- Gives a bolt its thread in the cast epoxy foot of a breaker's pole. Four per pole and three poles make 12 a breaker, 24,000 a year.
- Its lower end lies flush with the foot's underside, on a steel shelf with an 11 mm hole. An M10 bolt comes up through that hole and reaches 18 mm into the insert.
- The resin is poured round it under pressure and must not get into the thread from above. A pin in the mould closes the lower end.
- The foot is 48 mm high. From the insert's axis, the resin reaches at least 14 mm to every side.
- Loads: the bolt's tightening torque, and a pull of 2,880 N out of the foot when a short circuit pushes the pole sideways.
- Dusty, sometimes damp rooms.

The insert must neither turn nor pull out of the resin. Hexagon bar gives the first for nothing: 18 mm across flats, 30 mm long. For the second I turn a groove 5 mm wide to a root of 16 mm, 12 mm above the lower end. The resin in it holds a shoulder of 281 - 201 = 80 mm², so the pull presses on it with 2,880 / 80 = 36 MPa, which epoxy bears.

The M10 thread is 20 mm deep, 2 mm more than the bolt needs. Its core hole ends 4 mm below the top, so the resin can't enter there. At the groove 3 mm of wall remain round the thread.

I use free-cutting brass. It is quick to turn and tap at 24,000 a year, doesn't rust in damp rooms, and its thermal expansion is nearer to the resin's than that of steel. As its lower end sits on the shelf, the bolt clamps metal on metal.

The part in CadQuery (millimetres):

```python
"""Foot insert."""

import math
import cadquery as cq

THREAD_PITCH = {3: 0.5, 4: 0.7, 5: 0.8, 6: 1, 8: 1.25, 10: 1.5, 12: 1.75, 16: 2, 20: 1.5, 42: 1.5}
RUN_OUT, DRILL_ANGLE = 3, 140  # a blind hole is drilled so many pitches deeper than its thread
FOOT_M = 10
INSERT_D, INSERT_L, INSERT_THREAD, INSERT_GROOVE = 18, 30, 20, (16, 12, 5)  # grooves are root, start and width


def tap_drill(size):
    return math.ceil(round(10 * (size - THREAD_PITCH[size]), 1)) / 10


def tapped(size, depth):
    """A blind thread, coarse, and the core hole that runs on beyond it."""
    core = tap_drill(size) / 2
    drilled = depth + RUN_OUT * THREAD_PITCH[size]
    point = core / math.tan(math.radians(DRILL_ANGLE / 2))
    return (
        cq.Workplane("XZ")
        .polyline([
            (0, 0),
            (size / 2, 0),
            (size / 2, depth),
            (core, depth),
            (core, drilled),
            (0, drilled + point),
        ])
        .close()
        .revolve(360, (0, 0), (0, 1))
    )


def groove(root, z, width):
    """A groove round the z axis, from z on."""
    return cq.Workplane("XY", origin=(0, 0, z)).circle(2 * root).circle(root / 2).extrude(width)


def insert_outside():
    return (
        cq.Workplane("XY")
        .polygon(6, INSERT_D / math.cos(math.radians(30)))
        .extrude(INSERT_L)
        .cut(groove(*INSERT_GROOVE))
    )


result = insert_outside().cut(tapped(FOOT_M, INSERT_THREAD))
```
